This piece slides along two rails of a hand tile cutter and carries the hinged lever that scores and snaps the tile. Datum: the lever's pivot, x toward the tile stop.

- Rails: 16 mm tubes, 43 mm between centres, axes 17 mm above the pivot. Diametral play 0.1 to 0.3 mm; little pitch or yaw.
- Pivot pin: 5.92 mm, with its head seating 11.9 mm to one side. On the other side a shoulder at 7.6 mm steps down to a 4.92 mm tail, peened at 11.9 mm.
- The lever's eye is 14.8 mm wide. Behind the pivot the lever rises between the rails and needs open space.
- At its lowest, the lever's 9 mm wide heel must be stopped at x = 25, 15.5 mm above the pivot: 1,540 N up there, 1,660 N down on the pin.
- Scoring and snapping lift the pin with up to 630 N.
- The stroke ends against a support at x = 31.5.
- 40,000 a year.

Four bearings, two ears and a stop in one piece mean a die casting, in A380, with the bores reamed and the pin holes drilled in one jig.

Four collars, bored 16.15 mm, give 0.15 mm of play. They sit 52 mm apart along the rails, which limits pitch and yaw, and their outer ends at 31.5 mm form the end stop. Cores draw out from both ends.

Two 5 mm cheeks run between the collars and deepen into ears around the pivot. Their inner faces open downward with the draft and leave the lever's eye just under 0.1 mm a side at its tightest. One ear is drilled 6 mm and the other 5 mm, so that the pin's shoulder has a face to bear on. Half the pin load on the smaller hole, 4.1 mm long after draft, is 830 / (4.92 x 4.1) = 41 MPa.

A bridge joins the cheeks ahead of the pivot only. Its underside stops the heel, and the space behind stays open for the lever.

The part in FreeCAD (millimetres):

```python
"""Carriage. x runs from the lever's pivot toward the tile stop, z up from the rails' axes, 17 mm above the pivot."""

import math

import FreeCAD as App
import Part
from FreeCAD import Vector

DRAFT = 1.5
RAIL_Y = 21.5
PIVOT_DROP = 17
PIVOT_D = 6
COLLAR_X, COLLAR_L, COLLAR_OD = 26, 11, 21
COLLAR_D = 16.15  # runs on 16 mm tube
FRAME_X = COLLAR_X + COLLAR_L / 2
CHEEK_Y, CHEEK_T, FRAME_TOP, FRAME_DROP = 7.2, 5, 3.5, 9
BRIDGE_X, BRIDGE_DROP = 4, 1.5
EAR_R = 6.5
GUSSET_DROP = 14  # the cheeks deepen toward the ears
EAR_HOLE = 5  # in the far ear, behind the pin's shoulder

ORIGIN = Vector(0, 0, 0)
X_AXIS = Vector(1, 0, 0)
Y_AXIS = Vector(0, 1, 0)


def make_half_slot():
    """The space between the cheeks, around the bridge, from just past the middle to the cheek at +y."""
    depth = PIVOT_DROP + EAR_R + 1
    slope = math.tan(math.radians(DRAFT))
    # bridge between the cheeks, ahead of the lever
    side = -CHEEK_Y - CHEEK_T
    bridge = Part.Face(Part.makePolygon([
        Vector(BRIDGE_X, side, -BRIDGE_DROP),
        Vector(FRAME_X + 2, side, -BRIDGE_DROP),
        Vector(FRAME_X + 2, side, FRAME_TOP),
        Vector(BRIDGE_X + 0.4, side, FRAME_TOP),
        Vector(BRIDGE_X, side, -BRIDGE_DROP),
    ])).extrude(Vector(0, 2 * (CHEEK_Y + CHEEK_T), 0))

    back = -FRAME_X - 1
    lower = Part.Face(Part.makePolygon([
        Vector(back, -1, 0),
        Vector(back, CHEEK_Y, 0),
        Vector(back, CHEEK_Y + depth * slope, -depth),
        Vector(back, -1, -depth),
        Vector(back, -1, 0),
    ])).extrude(Vector(2 * (FRAME_X + 1), 0, 0))
    lower = lower.cut(bridge)
    edges = [
        e for e in lower.Edges
        if e.CenterOfMass.y > CHEEK_Y and -BRIDGE_DROP - 0.1 < e.CenterOfMass.z < -0.1
    ]
    lower = lower.makeFillet(1.5, edges)

    # above the rails' axes the slot follows the lean of the bridge and the draft of the cheek
    rise = FRAME_TOP + 1
    lean = 0.4 / (FRAME_TOP + BRIDGE_DROP)
    top = max(lower.Faces, key=lambda f: f.CenterOfMass.z)
    upper = top.extrude(Vector(lean * rise, slope * rise, rise))
    return lower.fuse(upper).removeSplitter()


def make_side_gap():
    """The space between the two arms at +y, outside the cheek."""
    depth = PIVOT_DROP + EAR_R + 1
    slope = math.tan(math.radians(DRAFT))
    side_y = RAIL_Y + COLLAR_OD
    # centres of the rounded corners
    x = FRAME_X - COLLAR_L - 0.8
    y = CHEEK_Y + CHEEK_T + 0.8
    sections = []
    for z in (-depth, 0, depth):
        r = 0.8 + abs(z) * slope
        m = r * math.sqrt(0.5)
        p1 = Vector(-x - r, side_y, z)
        p2 = Vector(-x - r, y, z)
        p3 = Vector(-x, y - r, z)
        p4 = Vector(x, y - r, z)
        p5 = Vector(x + r, y, z)
        p6 = Vector(x + r, side_y, z)
        curves = [
            Part.LineSegment(p1, p2),
            Part.Arc(p2, Vector(-x - m, y - m, z), p3),
            Part.LineSegment(p3, p4),
            Part.Arc(p4, Vector(x + m, y - m, z), p5),
            Part.LineSegment(p5, p6),
            Part.LineSegment(p6, p1),
        ]
        sections.append(Part.Wire([c.toShape() for c in curves]))
    return Part.makeLoft(sections, True, True)


def make_carriage_casting():
    height = FRAME_TOP + FRAME_DROP
    frame = Part.makeBox(2 * FRAME_X, 2 * RAIL_Y, height, Vector(-FRAME_X, -RAIL_Y, -FRAME_DROP))

    # four collars, blended into the frame
    start = COLLAR_X - COLLAR_L / 2
    collars = Part.makeBox(COLLAR_L, 2 * RAIL_Y, height, Vector(start, -RAIL_Y, -FRAME_DROP))
    collars = collars.multiFuse([
        Part.makeCylinder(COLLAR_OD / 2, COLLAR_L, Vector(start, y, 0), X_AXIS)
        for y in (-RAIL_Y, RAIL_Y)
    ]).removeSplitter()
    edges = [
        e for e in collars.Edges
        if abs(e.CenterOfMass.x - COLLAR_X) < 0.1 and abs(e.CenterOfMass.y) < RAIL_Y - 1
    ]
    collars = collars.makeFillet(1, edges)

    # ears carry the pivot below the rails; they run out to both pairs of collars to stiffen the cheeks
    side = -CHEEK_Y - CHEEK_T
    arc_start = Vector(-0.8 * EAR_R, side, -PIVOT_DROP - 0.6 * EAR_R)
    arc_end = Vector(EAR_R, side, -PIVOT_DROP)
    arc = Part.Arc(arc_start, Vector(0, side, -PIVOT_DROP - EAR_R), arc_end).toShape()
    rest = Part.makePolygon([
        arc_end,
        Vector(EAR_R + 1, side, -GUSSET_DROP),
        Vector(FRAME_X, side, -FRAME_DROP),
        Vector(FRAME_X, side, 0),
        Vector(-FRAME_X, side, 0),
        Vector(-FRAME_X, side, -FRAME_DROP),
        arc_start,
    ])
    ears = Part.Face(Part.Wire([arc] + rest.Edges)).extrude(Vector(0, 2 * (CHEEK_Y + CHEEK_T), 0))
    edges = [
        e for e in ears.Edges
        if abs(e.CenterOfMass.y) < 0.1 and EAR_R + 0.5 < e.CenterOfMass.x < FRAME_X - 1
    ]
    ears = ears.makeFillet(3, edges)

    carriage = frame.multiFuse([collars, collars.mirror(ORIGIN, X_AXIS), ears]).removeSplitter()

    # plan: two cheeks and four arms, drafted both ways from the rails' axes; the ends stay square, to meet the supports
    side_gap = make_side_gap()
    half_slot = make_half_slot()
    for space in (side_gap, half_slot):
        carriage = carriage.cut(space).cut(space.mirror(ORIGIN, Y_AXIS))
    return carriage


result = make_carriage_casting()
for y in (-RAIL_Y, RAIL_Y):
    result = result.cut(
        Part.makeCylinder(COLLAR_D / 2, 2 * FRAME_X + 2, Vector(-FRAME_X - 1, y, 0), X_AXIS)
    )
ear_start = Vector(0, -CHEEK_Y - CHEEK_T, -PIVOT_DROP)
result = result.cut(Part.makeCylinder(EAR_HOLE / 2, 2 * (CHEEK_Y + CHEEK_T), ear_start, Y_AXIS))
result = result.cut(Part.makeCylinder(PIVOT_D / 2, CHEEK_Y + CHEEK_T, ear_start, Y_AXIS))
result = result.removeSplitter()
Part.show(result)
```
